This is the middle top cover of a small robot car, 2,000 a year, and it carries the sensor head. Measured in mm from the floor below the car's middle, nose toward -y, it spans y -45 to 46 between two end covers and reaches down to within 0.2 of a tray rim at z 22, half width 62.4; it stands on the tray's screw seats. The rear cover has a notch 67.4 wide, reaching to y 56, for it to fill. Hooks on the end covers reach 3.5 under it, their tops at z 62.6 in front and 60.3 behind. Tray screws, 2.9 mm, have seats at (±49, -39, 52) and (±49, 34, 52). The head's neck stands at z 63, centred on y -4.7, with a 42 x 30.5 foot, screws at ±14.5 by ±8.5 and a 22.4 x 10.4 cable spigot 1.5 deep. It brings 100 N down, or 50 N forward 53 above the deck. Ahead of y 26, plugs below reach z 53.8; behind y 29, a small board and its screw reach z 59.7. A charge light lies under y 20.5 and a buzzer under (-27, -25).

A forward push of 50 N at 53 mm gives 2.65 N m at the neck's foot, which a flat plate carries poorly. The deck is 2.5 mm thick, against 2 mm flanks, and has four ribs beneath. Two run lengthwise at x ±18.3, just outside the neck's screws. A front cross rib joins the two front bosses, and a rear one at y 28 runs from flank to flank. With 15 mm of deck working with each long rib, the stress is about 25 MPa. The charge light's slot, at y 20.5, is interrupted over each long rib, with 5.4 mm of deck left whole there. An unbroken slot would take away that deck and 1 mm of each rib. The push puts 2650 / 67 = 40 N on the rear rib, 7.5 mm away, so each long rib would carry 150 N mm on a section 1.4 x 5 mm: about 26 MPa, which the slot's sharp corners can double, past the 40 MPa or so at which ABS yields. The whole rib, 6 mm deep, and its 5.4 mm of deck have a section modulus of 22 mm3, which brings this down to 150 / 22 = 7 MPa. The long ribs end at z 54.5, above the plugs. The rear rib reaches down to z 52.5, in the gap between the plugs and the small board.

It is an ABS moulding pulled vertically. Its end edges lean 3.5 degrees and overhang the neighbouring covers, and the deck traps their hooks. A tongue, 67 mm wide, fills the rear notch. The cable opening clears the spigot by 0.2 mm a side. A slot 1.6 mm wide, in three pieces over a length of 48 mm, shows the charge light and a 2.6 mm hole lets the buzzer be heard.

The model, in CadQuery:

```python
"""Deck shell."""

import math
import cadquery as cq

WALL, RIB, DECK_T = 2, 1.2, 2.5  # the deck, which carries the head, is thicker
DRAFT = 1
LEAN = math.tan(math.radians(DRAFT))
SHUT_OFF = math.tan(math.radians(3.5))  # the lean of edges where a mould's halves meet
PLAY = 0.2
EDGE_R = 1
FRONT_SEAM_Y = -45
REAR_SEAM_Y = 46
SILL_Z, DECK_Z = 21, 63
WAIST_X = 62.4
FLANK_X = 63.8
LAND = 1  # the tray's rim lies this far above its creases
SKIRT_Z, OVERRUN = 10, 6  # the outer forms run on past the tray's rim and past the seams
DECK_FRONT, CREASE_FRONT, FLANK_FRONT_Z = (52, 65.8), (60, 57.8), 49
DECK_LEVEL_Y, DECK_MIDDLE_X = -22, 53
DECK_REAR_X, CREASE_REAR, FLANK_REAR_Z = 49.5, (60.5, 54), 29
STEP_FOOT_Y, STEP_TOP_Y = 54, 57
BOOT_FRONT = (53.8, 70.5)
TONGUE_X, TONGUE_Y, TONGUE_Z = 33.5, 55.8, 65.5
DECK_SLOT_Y, DECK_SLOT, SLOT_END_X, SLOT_END = 20.5, (31, 1.6), 22.5, (3, 1.6)  # in three pieces: the deck stays whole over the long ribs
BUZZER_HOLE = (-27, -25)
TOWER_Z = 52
BOSS_R, PILOT_D, CLEAR_D, PIN_DRAFT = 3, 2.35, 3.3, 0.6
PIN_LEAN = math.tan(math.radians(PIN_DRAFT))


def pairs(*spots):
    return [(side * x, y) for x, y in spots for side in (1, -1)]


DECK_SCREWS = pairs((49, -39), (49, 34))
DECK_RIB, DECK_RIB_X, DECK_RIB_Z, REAR_RIB_Y, REAR_RIB_Z = 1.5, 18.3, 54.5, 28, 52.5  # the frame under the neck
NECK_Y = -4.7
NECK_WAY = (20, 8)
NECK_SCREWS = pairs((14.5, NECK_Y - 8.5), (14.5, NECK_Y + 8.5))


def between(a, b, share):
    return tuple(u + (v - u) * share for u, v in zip(a, b))


def posts(spots, radius, tip, root, draft=DRAFT):
    """Drafted round posts or cores, of that radius at the height tip, growing toward root."""
    height, foot = abs(root - tip), cq.Vector(0, 0, min(tip, root))
    big = radius + height * math.tan(math.radians(draft))
    if draft:
        ends = (big, radius) if tip > root else (radius, big)
        post = cq.Solid.makeCone(*ends, height, foot)
    else:
        post = cq.Solid.makeCylinder(radius, height, foot)
    return cq.Workplane().pushPoints(spots).eachpoint(lambda spot: post.moved(spot))


def holes(spots, d, z0, z1):
    return posts(spots, d / 2, z0, z1, 0)


def pilots(spots, d, mouth, end):
    """Cored holes for thread-forming screws and inserts, d wide at the mouth."""
    return posts(spots, d / 2 - abs(end - mouth) * PIN_LEAN, end, mouth, PIN_DRAFT)


def blocks(spots, size, tip, root, radius=0, draft=DRAFT):
    """Drafted ribs, pads or pockets, of that size at the height tip, growing toward root."""
    grow = abs(root - tip) * math.tan(math.radians(draft))
    ends = []
    for z, more in ((tip, 0), (root, grow)):
        end = cq.Sketch().rect(size[0] + 2 * more, size[1] + 2 * more)
        if radius:
            end = end.vertices().fillet(radius + more)
        ends.append(end.moved(cq.Location((0, 0, z))))
    block = cq.Workplane().placeSketch(*ends).loft(ruled=True).val()
    return cq.Workplane().pushPoints(spots).eachpoint(lambda spot: block.moved(spot))


def on_side(x, z):
    """The point at height z of a drafted side that is x wide at the sill."""
    return x - LEAN * (z - SILL_Z), z


def section(y, corners, radii, inset):
    """A cross-section of the body from its left corners, top down: moved in by inset, rounded and mirrored."""
    run = [cq.Vector(0, corners[0][1]), *(cq.Vector(*corner) for corner in corners)]
    normals = [cq.Vector((b - a).y, -(b - a).x).normalized() for a, b in zip(run, run[1:])]
    moved = [p + (m + n) * (inset / (1 + m.dot(n))) for p, m, n in zip(run[1:], normals, normals[1:])]
    moved.append(run[-1] - cq.Vector(inset, 0))
    outline = [(-p.x, p.y, 0) for p in moved] + [(p.x, p.y, 0) for p in moved[::-1]]
    face = cq.Face.makeFromWires(cq.Wire.makePolygon([cq.Vector(*p) for p in outline], close=True))
    for p, radius in zip(moved, radii if not inset else ()):
        face = face.fillet2D(radius, [v for v in face.Vertices() if abs(abs(v.X) - p.x) + abs(v.Y - p.y) < 1e-4])
    return face.outerWire().moved(cq.Plane.named("XZ", (0, y, 0)).location)


def run_on(a, b):
    """The row OVERRUN beyond row b, on the lines from row a; a row is (y, corners)."""
    share = 1 + OVERRUN / abs(b[0] - a[0])
    return a[0] + (b[0] - a[0]) * share, [between(p, q, share) for p, q in zip(a[1], b[1])]


WAIST_ROW = [CREASE_FRONT, on_side(WAIST_X, FLANK_FRONT_Z), on_side(WAIST_X, SKIRT_Z)]


def deck_form(inset=0):
    share = (DECK_LEVEL_Y - FRONT_SEAM_Y) / (REAR_SEAM_Y - FRONT_SEAM_Y)
    front = (FRONT_SEAM_Y, [DECK_FRONT, *WAIST_ROW])
    rear = (REAR_SEAM_Y, [(DECK_REAR_X, DECK_Z), CREASE_REAR, on_side(FLANK_X, FLANK_REAR_Z), on_side(FLANK_X, SKIRT_Z)])
    middle = (DECK_LEVEL_Y, [(DECK_MIDDLE_X, DECK_Z), *(between(a, b, share) for a, b in zip(WAIST_ROW, rear[1][1:]))])
    sections = [section(*row, (EDGE_R, 3), inset) for row in (run_on(middle, front), middle, run_on(middle, rear))]
    return cq.Workplane(obj=cq.Solid.makeLoft(sections, True))


def under_rim(lift=0):
    """Below the tray's rim, which is level along the sills."""
    return cq.Workplane().box(200, 200, SILL_Z + LAND + lift, centered=(True, True, False))


def beyond_seam(y, inset):
    """All that lies beyond the plane of a seam, moved in by inset; the deck shell overhangs."""
    plane = cq.Plane(origin=(0, y, TOWER_Z), xDir=(1, 0, 0), normal=(0, math.copysign(1, y), -SHUT_OFF))
    return cq.Workplane(plane).workplane(offset=-inset).rect(400, 400).extrude(100)


CEILING_Z = DECK_Z - DECK_T


def deck_ribs():
    """Two ribs along the neck's foot and two across the car carry the head to the screws and the flanks."""
    (boss_x, front), top = DECK_SCREWS[0], DECK_FRONT[1]
    rib = lambda spots, width, length, z: blocks(spots, (width, length), z, top, draft=PIN_DRAFT)
    tip = DECK_RIB - 2 * (CEILING_Z - REAR_RIB_Z) * PIN_LEAN
    return [rib(pairs((DECK_RIB_X, (front + REAR_RIB_Y) / 2)), tip, REAR_RIB_Y - front, DECK_RIB_Z),
            rib([(0, front)], 2 * boss_x, tip, DECK_RIB_Z), rib([(0, REAR_RIB_Y)], 2 * FLANK_X, tip, REAR_RIB_Z)]


def make_deck_shell():
    rise = (TONGUE_Z - DECK_Z) * (STEP_TOP_Y - STEP_FOOT_Y) / (BOOT_FRONT[1] - DECK_Z)
    within, room = deck_form(WALL / 2), deck_form(WALL)
    shell = (
        deck_form()
        .cut(room.translate((0, 0, WALL - DECK_T)))
        .cut(under_rim(PLAY))
        .cut(beyond_seam(FRONT_SEAM_Y, PLAY / 2))
        .cut(beyond_seam(REAR_SEAM_Y, PLAY / 2))
    )
    tongue = (
        cq.Workplane("YZ")
        .polyline([(REAR_SEAM_Y - 1, CEILING_Z), (TONGUE_Y, CEILING_Z), (TONGUE_Y, TONGUE_Z),
                   (STEP_FOOT_Y + rise, TONGUE_Z), (STEP_FOOT_Y, DECK_Z), (REAR_SEAM_Y - 1, DECK_Z)])
        .close()
        .extrude(TONGUE_X, both=True)
    )
    shell = shell.union(tongue)
    for rib in deck_ribs():
        shell = shell.union(within.intersect(rib))
    # bosses that hang from the shell down to the towers, cored up to the wall
    shell = shell.union(within.intersect(posts(DECK_SCREWS, BOSS_R, TOWER_Z, TOWER_Z + 25, PIN_DRAFT)))
    shell = shell.cut(room.intersect(pilots(DECK_SCREWS, PILOT_D, TOWER_Z, TOWER_Z + 25)))
    # holes under the neck
    grow = RIB + PLAY
    neck_way = blocks([(0, NECK_Y)], (NECK_WAY[0] + 2 * grow, NECK_WAY[1] + 2 * grow), CEILING_Z - 1, DECK_Z + 1, 2 + grow)
    return (
        shell.cut(holes(NECK_SCREWS, CLEAR_D, CEILING_Z - 1, DECK_Z + 1))
        .cut(neck_way)
        .cut(blocks(pairs((SLOT_END_X, DECK_SLOT_Y)), SLOT_END, CEILING_Z - 1, DECK_Z + 1, 0.5))
        .cut(blocks([(0, DECK_SLOT_Y)], DECK_SLOT, CEILING_Z - 1, DECK_Z + 1, 0.5))
        .cut(posts([BUZZER_HOLE], 1.3, CEILING_Z - 1, DECK_Z + 2))
    )


result = make_deck_shell()
```
